This block on a sewer crawler's lid carries a folding lift, houses its screw drive and takes the tether. Datum: mid-plane; z = 0 on the seat; y rearward from 0.1 mm behind the recess's front wall.

- Lid recess: 49.2 mm wide, 4 deep, open rearward; a window opens into the body, inside an O-ring in the recess floor that runs 22.4 mm out and from y 2.2 to 91.
- Link pivots, each side: M6 bolts with 8 mm shoulders, in faces 24.5 mm out. The front one, at y 21, z 19, clamps a 12 mm sleeve on the face; the rear one's shoulder, at y 54, z 32, is let in 2 mm.
- Lead screw axis: z 9. Lip seal 14 × 4 in front; 25.6 mm gear, y 7 to 12; ball bearing 13 × 5 from y 21; thrust bearing 12 × 4.5 from y 29.5, pulled forward with up to 750 N.
- 22 mm motor below, its top at z 0.
- Cable gland plate, 34 × 27, on top at y 33.
- Tether pin, 8 mm, in a 12 mm body at y 125: 1.5 kN rearward at z −2.
- Tow jaw under the tail, behind the lid's end at y 98: it holds the pin's tip, on two M4 screws 8 mm out at y 107.5.
- Two M5 ball studs on the tail, 17 mm out at y 139, for the lifting bridle.
- Watertight in sewage; 150 a year.

Pivots and screw bearings must keep their places to each other, so one piece holds them, and its tail takes the tether pin. At 150 a year it is milled from 6061-T6 bar.

The front part is 30 mm high, with a rounded ear each side for the rear pivots. Pockets from below, with 3.2 mm corners, take gear, thrust bearing, nut and cable, and a 1 mm relief clears the motor. The web between gear and cable pockets holds the ball bearing in front and the thrust bearing behind. At its thinnest it is 2.5 mm around a 10 mm bore: 750 / (π × 10 × 2.5) = 10 MPa.

The tail is 14 mm thick and guides the tether pin's body over its full depth. Six M4 threads in the underside take screws from inside the lid, so no head breaks the outer surface. Under the tether's pull they see 1500 / (6 × 8.8) = 28 MPa. The top has an O-ring groove under the gland plate.

The part in FreeCAD (millimetres):

```python
"""Foot block, placed as in the crawler: the brief's z = 0 is z = 87 here, and its y = 0 is y = 62."""

from math import acos, atan2, cos, degrees, hypot, radians, sin

import FreeCAD as App
import Part
from FreeCAD import Vector

UP, DOWN, FORE = Vector(0, 0, 1), Vector(0, 0, -1), Vector(0, -1, 0)
SIDES = (1, -1)  # the crawler's left, then its right
PITCH = {1.6: 0.35, 2: 0.4, 2.5: 0.45, 3: 0.5, 4: 0.7, 5: 0.8, 6: 1, 8: 1.25}
RELIEF_W = 1.5
CORD, GROOVE_W, GROOVE_D = 1.5, 2, 1.15  # face seals
SNUG = 0.01
LEAD = 0.3
SCREW_BEARING = (6, 13, 5)
SCREW_SEAL = (8, 14, 4)
LID_Z1 = 91
TRACK_Z = 87
WINDOW_X = 12.5
WINDOW_Y1 = 146
FRONT_FOOT, REAR_FOOT = (83, 106), (116, 119)
LINK_END_R = 7
PIVOT_D = 8
PIVOT_THREAD, PIVOT_DEPTHS, PIVOT_PILOTS = 6, (6.7, 9.5), (5.5, 2)  # how deep the front and the rear bolts reach, and their shanks are let in
PIVOT_RELIEF = PIVOT_THREAD + 0.1  # takes the thread's run-out
SCREW_Z = 96
SCREW_BEARING_Y = 83
FOOT_X, FOOT_Y0, FOOT_Y1, FOOT_Z1, FOOT_R = 24.5, 62, 126, 117, 4.5
FOOT_NOSE_X, FOOT_NOSE_Y, FOOT_NOSE_Z, FOOT_NOSE_CHAMFER, EAR_X = 17, 75, 113, 3, 10
TAIL_END, TAIL_Z, TAIL_R = 210, 101, 12
GEAR_ROOM, CABLE_ROOM, NUT_ROOM = (13.5, 67, 82, 110), (18, 91.5, 104.5, 110), (8, 98, 113, 110)  # half width, from y, to y, up to z
THRUST_Y = CABLE_ROOM[1]  # the struts push the screw forward, and its nut bears here
FOOT_SCREWS = [(s * 18.3, y) for s in SIDES for y in (80, 110, 140)]
GLAND_Y = 95
GLAND_RING = 18
GLAND_SCREWS = [(a * 13.5, GLAND_Y + b * 10) for a in SIDES for b in SIDES]
PLUNGER_Y = 187
PLUNGER_BODY = 12
PLUNGER_CIRCLE = 23
JAW_SCREWS = [(s * 8, 169.5) for s in SIDES]
BALL_STUDS = [(s * 17, 201) for s in SIDES]


def side(s):
    return Vector(s, 0, 0)


def polar(r, angle, centre=(0, 0)):
    return centre[0] + r * cos(radians(angle)), centre[1] + r * sin(radians(angle))


def on_z(z, spots):
    return [(x, y, z) for x, y in spots]


def rounded(a0, a1, b0, b1, r=0):
    a0, a1 = min(a0, a1), max(a0, a1)
    return belt((a1 - r, b0 + r, r), (a1 - r, b1 - r, r), (a0 + r, b1 - r, r), (a0 + r, b0 + r, r))


def outline(*corners):
    """A closed outline."""
    return Part.Face(Part.makePolygon([Vector(a, b, 0) for a, b in corners + corners[:1]]))


def belt(*circles):
    """The outline round circles (a, b, radius) taken anticlockwise; a radius of 0 is a sharp corner."""
    lines = []
    for (a0, b0, r0), (a1, b1, r1) in zip(circles, circles[1:] + circles[:1]):
        angle = degrees(atan2(b1 - b0, a1 - a0) - acos((r0 - r1) / hypot(a1 - a0, b1 - b0)))
        lines.append((Vector(*polar(r0, angle, (a0, b0)), 0), Vector(*polar(r1, angle, (a1, b1)), 0), angle))
    edges = []
    for (a, b, r), before, line in zip(circles, lines[-1:] + lines, lines):
        turn = (line[2] - before[2]) % 360
        if r:
            middle = Vector(*polar(r, before[2] + turn / 2, (a, b)), 0)
            edges.append(Part.Arc(before[1], middle, line[0]).toShape())
        edges.append(Part.LineSegment(line[0], line[1]).toShape())
    return Part.Face(Part.Wire(edges))


def ring_groove(bore, centre, depth):
    """The seal groove round a bore, in a face that looks up."""
    middle = (bore + CORD) / 2
    base = Vector(*centre) - UP * depth
    outer = Part.makeCylinder(middle + GROOVE_W / 2, depth, base)
    return outer.cut(Part.makeCylinder(middle - GROOVE_W / 2, depth, base))


def across(sketch, x0, x1):
    """An outline in y and z, extruded along x."""
    solid = sketch.extrude(Vector(0, 0, abs(x1 - x0)))
    solid.Placement = App.Placement(Vector(min(x0, x1), 0, 0), App.Rotation(Vector(1, 1, 1), 120))
    return solid


def upright(sketch, z0, z1):
    return sketch.translated(Vector(0, 0, z0)).extrude(Vector(0, 0, z1 - z0))


def holes(mouths, way, d, depth):
    """Holes into a face that looks along way."""
    return [Part.makeCylinder(d / 2, depth, Vector(*mouth), way * -1) for mouth in mouths]


def tapped(mouths, way, m, grip):
    """Blind threads for screws that reach grip deep."""
    pitch = PITCH[m]
    return (holes(mouths, way, m, round(grip + 1.6 * pitch, 1))
            + holes(mouths, way, m - pitch, round(grip + 3.3 * pitch, 1)))


def seat(mouths, way, d, depth):
    """A bore with a lead-in."""
    return (holes(mouths, way, d, depth)
            + [Part.makeCone(d / 2 + LEAD, d / 2, LEAD, Vector(*mouth), way * -1) for mouth in mouths])


PLUNGER_SCREWS = [polar(PLUNGER_CIRCLE / 2, angle, (0, PLUNGER_Y)) for angle in range(45, 360, 90)]


def pivot_holes(s, x, front, rear):
    """A front bolt's shank is let into its sleeve, a rear bolt's into the block."""
    return (tapped([(s * x, *front)], side(s), PIVOT_THREAD, PIVOT_DEPTHS[0])
            + tapped([(s * x, *rear)], side(s), PIVOT_THREAD, PIVOT_DEPTHS[1])
            + holes([(s * x, *rear)], side(s), PIVOT_RELIEF, PIVOT_PILOTS[1] + RELIEF_W)
            + holes([(s * x, *rear)], side(s), PIVOT_D, PIVOT_PILOTS[1]))


ear_y, ear_z = REAR_FOOT
foot = upright(belt((FOOT_X - FOOT_R, FOOT_Y0 + FOOT_R, FOOT_R), (FOOT_X - TAIL_R, TAIL_END - TAIL_R, TAIL_R), (TAIL_R - FOOT_X, TAIL_END - TAIL_R, TAIL_R),
                    (FOOT_R - FOOT_X, FOOT_Y0 + FOOT_R, FOOT_R)), TRACK_Z, TAIL_Z)
foot = foot.fuse(upright(rounded(-FOOT_X, FOOT_X, FOOT_NOSE_Y, FOOT_Y1), TAIL_Z, FOOT_Z1))
foot = foot.fuse(across(outline((FOOT_Y0, TAIL_Z), (FOOT_NOSE_Y, TAIL_Z), (FOOT_NOSE_Y, FOOT_NOSE_Z), (FOOT_Y0 + FOOT_NOSE_CHAMFER, FOOT_NOSE_Z),
                                (FOOT_Y0, FOOT_NOSE_Z - FOOT_NOSE_CHAMFER)), -FOOT_X, FOOT_X))
cuts = []
for s in SIDES:
    cuts.append(upright(rounded(s * FOOT_NOSE_X, s * 2 * FOOT_X, FOOT_Y0 - 2 * FOOT_R, FOOT_NOSE_Y, FOOT_R), LID_Z1, FOOT_Z1))
    foot = foot.fuse(across(belt((ear_y, ear_z, LINK_END_R), (ear_y - LINK_END_R, FOOT_Z1, 0), (ear_y + LINK_END_R, FOOT_Z1, 0)), s * EAR_X, s * FOOT_X))
    cuts += pivot_holes(s, FOOT_X, FRONT_FOOT, REAR_FOOT)
foot = foot.removeSplitter()

cuts.append(upright(rounded(-WINDOW_X, WINDOW_X, GEAR_ROOM[1], WINDOW_Y1, FOOT_R), TRACK_Z, TRACK_Z + 1))  # clears the lift motor
for x, y0, y1, z in (GEAR_ROOM, CABLE_ROOM, NUT_ROOM):
    cuts.append(upright(rounded(-x, x, y0, y1, 3.2), TRACK_Z, z))
cuts += seat([(0, FOOT_Y0, SCREW_Z)], FORE, SCREW_SEAL[1], SCREW_SEAL[2] + LEAD)
cuts += holes([(0, FOOT_Y0, SCREW_Z)], FORE, SCREW_BEARING[1] - SNUG, SCREW_BEARING_Y + SCREW_BEARING[2] - FOOT_Y0)
cuts += holes([(0, FOOT_Y0, SCREW_Z)], FORE, 10, SCREW_BEARING_Y + SCREW_BEARING[2] + 1 - FOOT_Y0)
cuts += holes([(0, FOOT_Y0, SCREW_Z)], FORE, SCREW_BEARING[0] + 0.5, THRUST_Y - FOOT_Y0)
cuts += holes([(0, GLAND_Y + 2, FOOT_Z1)], UP, 10, FOOT_Z1 - CABLE_ROOM[3])
cuts.append(ring_groove(GLAND_RING, (0, GLAND_Y, FOOT_Z1), GROOVE_D))
cuts += tapped(on_z(FOOT_Z1, GLAND_SCREWS), UP, 2.5, 4)
cuts += tapped(on_z(TRACK_Z, FOOT_SCREWS), DOWN, 4, 7)
cuts += seat([(0, PLUNGER_Y, TAIL_Z)], UP, PLUNGER_BODY, TAIL_Z - TRACK_Z)
cuts += tapped(on_z(TAIL_Z, PLUNGER_SCREWS), UP, 2.5, 4)
cuts += tapped(on_z(TRACK_Z, JAW_SCREWS), DOWN, 4, 8)
cuts += tapped(on_z(TAIL_Z, BALL_STUDS), UP, 5, 5)
for tool in cuts:
    foot = foot.cut(tool)

result = foot.removeSplitter()
Part.show(result)
```
